The last turning part of a robot's hollow wrist carries a 25 kg tool with 50 N m of overhang, takes 99 N m of peak torque about its axis at up to 720°/s, and leaves a passage of at least 55 mm. Measured back from the tool's face, a tool locates on an 80 mm outside over the first 3 mm, a seal lip for 80 mm runs at 15 to 23 mm, fixed bores of 86 and 91 mm surround it at 23 to 29 and 29 to 34 mm, a crossed-roller bearing of 80 mm bore sits at 34 to 42 mm, and a gear ring with an 80.06 mm recess, whose floor lies at 45.5 mm, clamps that bearing from behind by six M4 threads on a 68 mm circle. A thin tube of 60 mm outside and 57 mm bore comes in from the rear up to 33 mm and keeps grease out of the passage; 120 a year.

Seal track, bearing seat and tool pilot must share one axis, so the flange is turned from C45 hollow bar and blackened.

It is 45 mm long, which leaves 0.5 mm to the gear ring's floor. The ring therefore clamps the bearing and not the flange. An 85 mm collar, 4 mm wide, takes the bearing's other side and turns freely in the 91 mm bore. The passage is 57 mm, with a 60.06 mm socket behind for the tube.

Six M4 screws run through from the front, sunk 15 mm, so the tool covers them. Between them on the same 68 mm circle lie five M5 threads and one 5 mm dowel. At about 6 kN each the M5 screws hold 5 × 6 × 0.12 × 34 = 122 N m by friction, more than the peak, and the dowel sets the tool's angle. Only 1.5 mm of wall remains between counterbores and passage.

The model, in CadQuery:

```python
"""Tool flange, drawn along z from the wrist's centre: the tool's face lies on z = 90 and looks along +z, so a place so far back from that face has z = 90 less that distance."""

from math import cos, radians, sin
import cadquery as cq

FLANGE_X = 90
SLIP = 0.06  # a pilot is this much under its recess
TIGHT = 0.02  # a press fit's interference
LEAD = 0.5  # lead-in chamfer of seats and spigots
PITCH = {5: 0.8}
CLEARANCE = {4: 4.5}
COUNTERBORE = {4: 8}


def polar(r, angle):
    return r * cos(radians(angle)), r * sin(radians(angle))


def spaced(count, first=0):
    return [first + k * 360 / count for k in range(count)]


def turned(points):
    """A half section of (radius, z) points, turned about z."""
    return cq.Workplane("XZ").polyline(points).close().revolve(360, (0, 0, 0), (0, 1, 0))


DOWEL_D, DOWEL_LENGTH = 5, 12

J6_BEARING_D, J6_BEARING_WIDTH = 80, 8
J6_FRONT_SEAL_D = 80
PASSAGE = 57
J6_BEARING_X = 48
FLANGE_PCD = 68
SLEEVE_D, SLEEVE_END = 60, 57
START = J6_BEARING_X - 3
BEARING_END = J6_BEARING_X + J6_BEARING_WIDTH
COLLAR_D, COLLAR_END = 85, 60
TOOL_ANGLES, TOOL_DOWEL_ANGLE = [a for a in spaced(6, 30) if a != 90], 90

bearing_r = J6_BEARING_D / 2
collar_r = COLLAR_D / 2
seal_r = J6_FRONT_SEAL_D / 2
recess_r = (SLEEVE_D + SLIP) / 2
passage_r = PASSAGE / 2

flange = turned([
    # outside
    (bearing_r - LEAD, START),
    (bearing_r, START + LEAD),
    (bearing_r, BEARING_END),
    (collar_r - LEAD, BEARING_END),
    (collar_r, BEARING_END + LEAD),
    (collar_r, COLLAR_END - LEAD),
    (collar_r - LEAD, COLLAR_END),
    (seal_r, COLLAR_END),
    (seal_r, FLANGE_X - LEAD),
    (seal_r - LEAD, FLANGE_X),
    # bore
    (passage_r + LEAD, FLANGE_X),
    (passage_r, FLANGE_X - LEAD),
    (passage_r, SLEEVE_END + LEAD),
    (passage_r + LEAD, SLEEVE_END),
    (recess_r, SLEEVE_END),
    (recess_r, START + LEAD),
    (recess_r + LEAD, START),
])

# flange screws
flange = (
    flange.faces(">Z")
    .workplane(origin=(0, 0, FLANGE_X))
    .polarArray(FLANGE_PCD / 2, 0, 360, 6)
    .cboreHole(CLEARANCE[4], COUNTERBORE[4], 15)
)

# tool taps: the thread, then the core hole with the drill's point
tap_r, tap_depth = 5 / 2, 11
core = (5 - PITCH[5]) / 2
drilled = tap_depth + 3 * PITCH[5]
tap = turned([
    (0, 0),
    (tap_r, 0),
    (tap_r, -tap_depth),
    (core, -tap_depth),
    (core, -drilled),
    (0, -drilled - 0.6 * core),
])
for angle in TOOL_ANGLES:
    flange = flange.cut(tap.translate((*polar(FLANGE_PCD / 2, angle), FLANGE_X)))

# tool dowel, pressed in
dowel_r, dowel_depth = (DOWEL_D - TIGHT) / 2, DOWEL_LENGTH / 2 + 1
dowel_hole = turned([
    (0, 0),
    (dowel_r, 0),
    (dowel_r, -dowel_depth),
    (0, -dowel_depth - 0.6 * dowel_r),
])
flange = flange.cut(dowel_hole.translate((*polar(FLANGE_PCD / 2, TOOL_DOWEL_ANGLE), FLANGE_X)))

result = flange
```
